A spring tensions each track of our crawler, and it needs something on the side plate to push against. That is this part.

Take the plate's inner face as datum. The spring's axis runs along the robot, 7 mm from that face. The spring is 20 mm across, stands partly in a window of the plate, and bears through an 18 mm washer. An M6 stud runs through the spring and must slide freely through your part as the idler moves. The plate has two M6 threads, 13 mm above and 13 mm below the spring's axis.

The spring gives 680 N. When the track reverses hard, a stop sleeve passes on up to 1,444 N along the same axis. It gets wet and is never adjusted itself. Annual need: 100.

A plain block does this. I saw it from 14 mm square 6061 bar, because half of 14 puts the stud's hole on the spring's axis, 7 mm from the plate, with no face to machine.

The block is 40 mm long and stands upright. Two 6.6 mm holes, 26 mm apart, take the M6 screws into the plate. A third of the same size crosses between them for the stud, which slides in it. All three are drilled in a jig.

The weakest section is at the stud's hole, where 7.4 mm of the width is left. As a beam on its two screws the block sees 1,444 × 26 / 4 = 9,390 N mm, and 9,390 / 242 = 39 MPa, which is low for 6061-T6. Each screw carries 722 N in shear.

The model, in FreeCAD:

```python
"""Jack block. The plate's inner face is z = 0; y is up, and x runs along the robot."""

import FreeCAD as App
import Part
from FreeCAD import Vector

SIDES = (-1, 1)
CLEAR = {3: 3.4, 4: 4.5, 5: 5.5, 6: 6.6, 8: 9, 10: 11}  # ISO 273 clearance holes
JACK_BAR = 14
JACK_L = 40
JACK_SPAN = 26

block = Part.makeBox(JACK_BAR, JACK_L, JACK_BAR, Vector(-JACK_BAR / 2, -JACK_L / 2, 0))
holes = [
    Part.makeCylinder(CLEAR[6] / 2, JACK_BAR, Vector(0, s * JACK_SPAN / 2, 0))
    for s in SIDES
]
holes.append(
    Part.makeCylinder(
        CLEAR[6] / 2, JACK_BAR, Vector(-JACK_BAR / 2, 0, JACK_BAR / 2), Vector(1, 0, 0)
    )
)

result = block.cut(holes)
Part.show(result)
```
